Fixed axle for a humidity switch's setting dial, 50,000 a year. Heights are from the front face of the circuit board, which is 1.6 mm thick and has a 4.0 mm hole in a solder pad.

The acetal cam shaft turns between 1.3 and 12.3 mm. Its bore is 3.0 mm at the top and 4.0 mm below, with a 60 degree cone between, starting at 7.2 mm. A spring presses it down with 5 N, held at 17.3 mm by a 0.5 mm thick DIN 6799 clip, size 1.9.

The follower bears on the cam at 6.75 mm, where 0.0065 mm of play shifts the setting by 1% RH. The dial must stay put against 0.8 N mm from the cam's slope. Forced against its stops, it pushes 70 N sideways at 23 mm, shared with the cover. The knob closes over the axle at 22 mm. Damp air, 0 to 60 C.

A plain bearing won't do here: 0.1 mm of play in the bore would be worth 15% RH. So the shaft sits on a cone, 3.9 to 2.9 mm across, just above the follower. The 5 N spring keeps it free of play, and the cone's friction, 0.2 x 5 N x 1.75 mm / sin 30 = 3.5 N mm, holds the dial against 0.8.

Cold-headed brass solders well and wastes little metal at this number. Below the cone the spindle keeps the wire's full 3.9 mm, since bending is greatest there. A plinth of 5.8 x 1 mm squares it on the board and stays 0.3 mm clear of the shaft, so that the cone takes the spring's load. The 2.4 mm tail stands 0.8 mm out behind the board for the solder. The clip's groove, 1.9 mm across at its root, is turned afterwards.

The sideways push at the dial's stops, on pin and solder joint, is still to be tested.

The part in OpenSCAD (millimetres):

```openscad
// Spindle. The cam shaft turns on it

$fn = 96;

BOARD_Z = 8.5;
SOCKET_Z = 20.8;
BRAKE_L = 5;
FIT = 0.1;
TAIL_L = 2.4;
POINT = 0.2;
SPINDLE_D = 2.9;
SPINDLE_H = 19;
JOURNAL_D = 3.9;
PLINTH_D = 5.8;
PLINTH_H = 1;
CONE_Z = 7.3;  // the cone centres the cam at the follower's height, so that a tilt of the knob doesn't move it there
CONE_ANGLE = 30;
CLIP_GROOVE = 1.9;
CLIP_T = 0.5;

SPINDLE_CLIP_Z = SOCKET_Z + BRAKE_L - BOARD_Z;

module groove(root_d, z, width) {
    translate([0, 0, z])
        linear_extrude(width)
            difference() {
                circle(root_d);
                circle(root_d / 2);
            }
}

// A brass stud on the board, with the cam shaft's seat between journal and spindle.
module spindle_blank() {
    tail_r = JOURNAL_D / 2;
    spindle_r = SPINDLE_D / 2;
    seat_h = (tail_r - spindle_r) / tan(CONE_ANGLE);

    rotate_extrude()
        polygon([
            [0, -TAIL_L],
            [tail_r - POINT, -TAIL_L],
            [tail_r, -TAIL_L + POINT],
            [tail_r, 0],
            [PLINTH_D / 2, 0],
            [PLINTH_D / 2, PLINTH_H],
            [tail_r, PLINTH_H],
            [tail_r, CONE_Z],
            [spindle_r, CONE_Z + seat_h],
            [spindle_r, SPINDLE_H - POINT],
            [spindle_r - POINT, SPINDLE_H],
            [0, SPINDLE_H]
        ]);
}

difference() {
    spindle_blank();
    groove(CLIP_GROOVE, SPINDLE_CLIP_Z - FIT / 2, CLIP_T + FIT / 2);
}
```
